Forty times a year we need the lower of two parallel plates, 44 mm apart, that form the core of a 20 kg quadcopter. Positions are from the aircraft's centre, with arms on the diagonals. On each arm, guide blocks 12 mm thick are held by M4 screws at 211 and 264 mm, 17 mm to each side; in flight the outer block lifts with 828 N and the inner presses down with 728 N, shared by both plates. M4 pillars stand at (±25, ±88) and (±153, 0), and M5 landing-gear bolts at (±122, ±150). Four speed controllers, 72 by 32 mm, lie on top, 57 mm beside each arm, on its anticlockwise side seen from above, with M3 screws at 106 and 154 mm along it. A 96 mm fan below the centre blows upward, and its air and the controllers' leads must get back down. Along the arms the room ends at 280 mm.

Everything here bolts to one flat plate, so a laser-cut sheet does the whole job, with no bending and no tool.

The arms set the strength. Between the two guides the plates carry 828 N, 414 N each, over 53 mm. At a line of screw holes a 46 mm tongue keeps 37 mm of width. In 2.5 mm sheet the stress is 414 × 26.5 / 38.5 = 285 MPa. 6061 would yield at about 275 MPa, so the sheet is 7075-T6.

The plan is a 336 mm square, which takes in the gear bolts and the controllers' screws, with tongues reaching 272 mm along the arms for the outer guides. A 96 mm hole in the middle lets the fan blow through. Beside each controller a five-sided window takes the air down again, and the leads drop there too. Four slots of 100 by 36 mm on the diagonals save weight. They end at 178 mm, well short of the guides' screws. But they begin 78 mm from the centre, nearer the fan than the controllers are, and the windows' inner edges, 96 mm out, also lie open to the fan. So part of the air drops through both without passing the controllers' fins. If the controllers run too warm at full thrust, the slots must be left out, which adds 93 g, and upright strips along the windows' inner edges must turn the air toward the fins.

The model, in CadQuery:

```python
"""Lower deck. The fan blows up through its middle; the air runs out along the speed controllers' fins and down through its windows.

Z points up from the plate's underside, which lies 24.5 mm below the aircraft's centre.
"""

import cadquery as cq

ARM_TURNS = (225, 315, 45, 135)  # front left, front right, rear right, rear left
CLEAR = {3: 3.4, 4: 4.5, 5: 5.5, 6: 6.6}
FAN = (96, 96, 50)
DECK_IN, DECK_T = 22, 2.5
LOWER_DECK = (336, 336)
AIR_WINDOW = [(28, 92), (56, 92), (68, 78), (126, 78), (28, 176)]  # in the lower deck, along and across each arm
GUIDE_RS, GUIDE_T, GUIDE_SCREW_Y = (205, 258), 12, 17
STANDOFFS = [(x, y) for x in (-25, 25) for y in (-88, 88)] + [(-153, 0), (153, 0)]
ESC_R = 130
ESC_SIDE = 57
ESC_SCREW_X = 24
LEG_Y = 150
POST_X = 122


def on_arms(points):
    """Points given along and across one arm, repeated on all four."""
    turns = [cq.Location((0, 0, 0), (0, 0, 1), turn) for turn in ARM_TURNS]
    return [(turn * cq.Location((x, y, 0))).toTuple()[0][:2] for turn in turns for x, y in points]


GEAR_POSTS = [(x, y) for x in (-POST_X, POST_X) for y in (-LEG_Y, LEG_Y)]
GUIDE_SCREWS = on_arms([(r + GUIDE_T / 2, y) for r in GUIDE_RS for y in (-GUIDE_SCREW_Y, GUIDE_SCREW_Y)])
ESC_SCREWS = on_arms([(ESC_R + x, ESC_SIDE) for x in (-ESC_SCREW_X, ESC_SCREW_X)])


def deck_outline(size):
    """A deck's plan: a rectangle with a tongue along each arm, and the holes that both decks have."""
    plan = cq.Workplane("XY").rect(*size).extrude(DECK_T).edges("|Z").fillet(20)
    tongues = (
        cq.Workplane("XY")
        .rect(2 * (GUIDE_RS[1] + GUIDE_T + 2), 2 * DECK_IN + 2)
        .extrude(DECK_T)
        .edges("|Z")
        .fillet(3)
    )
    for turn in (45, 135):
        plan = plan.union(tongues.rotate((0, 0, 0), (0, 0, 1), turn))
    return plan.pushPoints(GUIDE_SCREWS + STANDOFFS).circle(CLEAR[4] / 2).cutBlind(DECK_T)


window = cq.Workplane("XY").polyline(AIR_WINDOW).close().extrude(DECK_T).edges("|Z").fillet(5)

deck = deck_outline(LOWER_DECK)
deck = deck.cut(cq.Workplane("XY").circle(FAN[0] / 2).extrude(DECK_T))
for turn in ARM_TURNS:
    deck = deck.cut(window.rotate((0, 0, 0), (0, 0, 1), turn))
deck = deck.cut(cq.Workplane("XY").polarArray(128, 45, 360, 4).slot2D(100, 36).extrude(DECK_T))
for places, d in ((GEAR_POSTS, 5), (ESC_SCREWS, 3)):
    deck = deck.cut(cq.Workplane("XY").pushPoints(places).circle(CLEAR[d] / 2).extrude(DECK_T))

result = deck
```
